The carriage of a coil car guides its saddle on two columns of 75 diameter. Please design the tube for each, fixed in the deck. We build 24 a year.

Heights are from the underside of the deck, which is 25 thick and has a hole of 100.4.
- The tube holds two bronze bushes, 85 outside and 60 long, and outside each a wiper, 85 across and 10 high.
- A coil at the saddle's very end puts 7 kN m on the column. Keep each bush below 30 kN.
- At full lift the column's full diameter ends 192 below. When lowered, the saddle stops 105 above.
- Two 20 mm square bars brace the tube to a cross web 57.5 from its axis, 10 to 120 below.
- Grease for both bushes arrives from one side, 95 below, through an M10 × 1 fitting on a 16 flat.

Welding on the frame must not spoil the tubes' alignment.

The tube is 320 long, which sets the bushes' middles 240 apart, and they take 7/0.24 = 29.2 kN each. A tube of 260 would suit the column that ends 192 below, but with the middles 180 apart each bush would take 7/0.18 = 38.9 kN, which is 8.9 kN too much. Even a tube that filled all the 297 between that column's end and the lowered saddle would have them only 217 apart, at 32.3 kN. The tube reaches 250 below the deck's underside, and 70 above, which leaves 35 to the lowered saddle.

So the columns must be longer too. I ask their designer for 60 more, so that at full lift the full diameter ends 252 below and still fills the outer wiper, and the pit's designer for room 60 further down for tubes and columns. Don't fit this tube to the shorter columns: at full lift they would reach only 12 into the lower bush.

I start from S355 tube, 100 outside with a raw bore of 75, faced and tapped before welding. The seats are bored to 85 in the stress-relieved frame. There are 5 mm a side to remove, so they clean up true even if welding has shifted the tube.

Between the seats the bore is 80. Its shoulders stop the bushes, and the space between them holds grease, fed through the M10 × 1 hole.

The wall is 7.5 at the seats. If the braces took nothing, 29.2 kN acting 210 from the deck's underside would give 6.13 × 10⁶/46,900 = 131 MPa there. The braces are there to relieve the deck and its weld.

The part in CadQuery (millimetres):

```python
"""Guide tube, drawn upside down: z = 0 is its upper end, 70 above the deck's underside, and z runs downward.
TUBE_TOP (its lower end) and NIPPLE_Z are on a scale that has the deck's underside at 620."""

import cadquery as cq

TUBE_D, TUBE_WALL, TUBE_L, TUBE_TOP, TUBE_EDGE = 100, 10, 320, 870, 1.5  # the length sets the bushes' middles 240 apart
TUBE_Z = TUBE_TOP - TUBE_L
TUBE_RAW_BORE, TUBE_MOUTH_D = 75, 90  # the raw tube leaves 5 a side to bore from the bushes' seats after welding
BUSH_D = 85
BUSH_L = 60
GUIDE_WIPER_H = 10
BUSH_SEAT_L = GUIDE_WIPER_H + BUSH_L
NIPPLE_THREAD = 10
NIPPLE_Z, NIPPLE_SEAT, NIPPLE_SEAT_D = 715, 49, 16
TUBE_ENDS = ("<Z", ">Z")


def tube_blank():
    blank = cq.Workplane("XY").circle(TUBE_D / 2).extrude(TUBE_L).edges("%CIRCLE").chamfer(TUBE_EDGE)
    for end in TUBE_ENDS:
        blank = blank.faces(end).workplane(origin=(0, 0, 0)).cskHole(TUBE_RAW_BORE, TUBE_MOUTH_D, 90)
    return blank


tube = tube_blank()
for end in TUBE_ENDS:
    tube = tube.faces(end).workplane(origin=(0, 0, 0)).cboreHole(TUBE_D - 2 * TUBE_WALL, BUSH_D, BUSH_SEAT_L)

nipple = cq.Workplane("XZ", origin=(0, NIPPLE_SEAT, NIPPLE_Z - TUBE_Z))
tube = tube.cut(nipple.circle(NIPPLE_THREAD / 2).extrude(2 * TUBE_WALL))
tube = tube.cut(nipple.circle(NIPPLE_SEAT_D / 2).extrude(-TUBE_WALL))  # spot face

result = tube
```
